- Cools an 8 W radio that stands on a drone's floor plate.
- Datum: the plate's underside at the radio's centre, z up, y aft, mm.
- The plate is 3 thick and has a 14 x 29 window with R2.5 corners, long side along y.
- The radio's flat base lies at z = 3. A soft thermal pad 0.5 thick goes against it and wants a squeeze of a fifth.
- The radio has M2 threads on a 20 square. M2 x 8 screws from below hold radio and sink to the plate.
- Other screw heads, 5.7 across, stand under the plate at (±17, -21) and (±25, 13).
- The ground is at z = -15.
- Air: propeller wash in flight, still air on the ground, where the radio draws only 2 W until the drone is armed.
- 400 a year.

The radio's heat must cross the plate, so a boss reaches up through the window. With the pad squeezed to 0.4 mm, the boss is 3 - 0.4 = 2.6 mm high. At 13 x 28 mm it leaves 0.5 mm all round.

I mill the piece from 6061-T6 flat bar, which conducts well and needs no tooling, then anodise it black. The base is 39 x 35 x 2 mm and passes the nearest screw heads with about 0.6 mm. Ten fins, 1.2 mm thick and 8 mm high, stand 3 mm apart, wide enough for a sturdy cutter. They end 5 mm above the ground.

Two 5 mm lanes cross the fins at the screw rows, so that the M2 heads and a driver reach the base. An M2 x 8 screw passes 2 mm of sink and 3 mm of plate and takes 3 mm of thread in the radio.

CAD program (build123d, mm):

```python
"""Heat sink."""

from build123d import *

ON = (Align.CENTER, Align.CENTER, Align.MIN)
BOTH = (-1, 1)
M2_CLEAR = 2.2
PLATE_T = 3
RADIO_PITCH = 20
RADIO_HOLES = [(i * RADIO_PITCH / 2, j * RADIO_PITCH / 2) for i in BOTH for j in BOTH]
SINK_L, SINK_T, FINS, FIN_T, FIN_GAP, FIN_H, SINK_LANE = 35, 2, 10, 1.2, 3, 8, 5
SINK_W, SINK_BOSS_W, SINK_BOSS_L, GAP_PAD_T = FINS * (FIN_T + FIN_GAP) - FIN_GAP, 13, 28, 0.5
SINK_BOSS_H = PLATE_T - 0.8 * GAP_PAD_T

with BuildPart() as sink:
    with Locations((0, 0, -SINK_T - FIN_H)):
        Box(SINK_W, SINK_L, SINK_T + FIN_H, align=ON)
    with BuildSketch(Plane.XY.offset(-SINK_T)):
        with GridLocations(FIN_T + FIN_GAP, 0, FINS - 1, 1):
            Rectangle(FIN_GAP, SINK_L)
        with GridLocations(0, RADIO_PITCH, 1, 2):
            Rectangle(SINK_W, SINK_LANE)
    extrude(amount=-FIN_H, mode=Mode.SUBTRACT)
    with BuildSketch():
        RectangleRounded(SINK_BOSS_W, SINK_BOSS_L, 2)
    extrude(amount=SINK_BOSS_H)
    with Locations(RADIO_HOLES):
        Hole(M2_CLEAR / 2)

result = sink.part
```
